- Turns a toothed belt round at the undriven end of a simulator's floor rail.
- Datum: the drum's axis and its middle plane.
- Runs on a fixed axle through two ball bearings, 25 × 52 × 15 mm, whose outer faces lie at ±41 mm.
- Belt: 75 mm wide. Its cords must run at 50.9 mm radius, as on the driven pulley. Tooth tips lie 3.4 mm inside the cords, and the belt is 4.5 mm thick from tip to back.
- Housing: 92 mm between cheeks, open 63 mm above and below the axis. Its end wall stands 61 mm from the axis and meets the cheeks in 11 mm radii. To tension the belt, the axle slides in slots up to 8 mm toward that wall.
- The two strands pull with up to about 10 kN together, at up to 281 rpm, in both directions.
- No torque is taken off here.
- 18 a year, for a dry hall.

Since no torque leaves the drum, it needs no teeth: the belt's tooth tips ride on a plain face. That face is 95 mm across, which puts the cords at 47.5 + 3.4 = 50.9 mm radius.

The drum starts and stops with the carriage, so I turn it from aluminium, at about a third of steel's mass. Between bearing seat and belt there is still 21 mm of wall. Flanges of 106 mm stand 1 mm over the belt's back and leave 77 mm for its 75 mm width. They don't clear the housing over the axle's whole slide: at their outer faces its rounded corners stand 59.2 mm from the axis, so the flanges touch after 6.2 mm of the 8 mm. To clear all 8 mm they would have to end at 51.2 mm radius, 0.8 mm under the belt's back, where the belt could climb them. So the flanges stay, and I ask the housing's designer to end the slots at 5 mm, which leaves 1.2 mm; a belt still slack there is clamped one tooth shorter, which is worth 5 mm of slide.

The outer rings turn with the drum and would creep in a loose seat, so they are pressed into 51.98 mm bores, 15 mm deep. Between them the bore narrows to 45 mm, which gives each bearing its shoulder. Two chuckings make the part, and in a dry hall it can stay bare.

The part in build123d (millimetres):

```python
"""Idler drum."""

import math
from build123d import *

LEAD_IN = 0.5
BEARING_6205 = (25, 52, 15)
SEAT_6205 = BEARING_6205[1] - 0.02  # the middle of N7
BELT_PITCH = 10
BELT_LAND = 0.93
TOOTH_HIGH = 2.5
BELT_RIDE = BELT_LAND + TOOTH_HIGH  # from the pitch line to the tips of the teeth
PULLEY_TEETH = 32
PULLEY_WIDE = 82
PULLEY_R = PULLEY_TEETH * BELT_PITCH / math.tau
DRUM_D, DRUM_FLANGE = 2 * round(PULLEY_R - BELT_RIDE, 1), 2.5


def outline(corners):
    """A sketch through corners (x, y), or (x, y, radius) where they are rounded."""
    if sum(a[0] * b[1] - b[0] * a[1] for a, b in zip(corners, corners[1:] + corners[:1])) < 0:
        corners = corners[::-1]
    ends = []
    for a, b, c in zip(corners[-1:] + corners[:-1], corners, corners[1:] + corners[:1]):
        p, r = Vector(*b[:2]), b[2] if len(b) > 2 else 0
        u, v = (Vector(*a[:2]) - p).normalized(), (Vector(*c[:2]) - p).normalized()
        half = math.radians(u.get_angle(v)) / 2
        ends.append((p + u * r / math.tan(half), p + (u + v).normalized() * (r / math.sin(half) - r), p + v * r / math.tan(half)) if r else (p,))
    with BuildSketch() as face:
        with BuildLine():
            for here, following in zip(ends, ends[1:] + ends[:1]):
                if len(here) == 3:
                    ThreePointArc(*here)
                Line(here[-1], following[0])
        make_face()
    return face.sketch


def half_section(steps):
    """The sketch that is revolved about z, from (diameter, z) corners."""
    return Plane.XZ * outline([(d / 2, *rest) for d, *rest in steps])


seat, end = SEAT_6205, PULLEY_WIDE / 2
half = [(45, end - BEARING_6205[2]), (seat, end - BEARING_6205[2]), (seat, end - LEAD_IN), (seat + 1, end), (106, end), (106, end - DRUM_FLANGE), (DRUM_D, end - DRUM_FLANGE)]
with BuildPart() as drum:
    revolve(half_section(half + [(across, -z) for across, z in half[::-1]]), Axis.Z)

result = drum.part
```
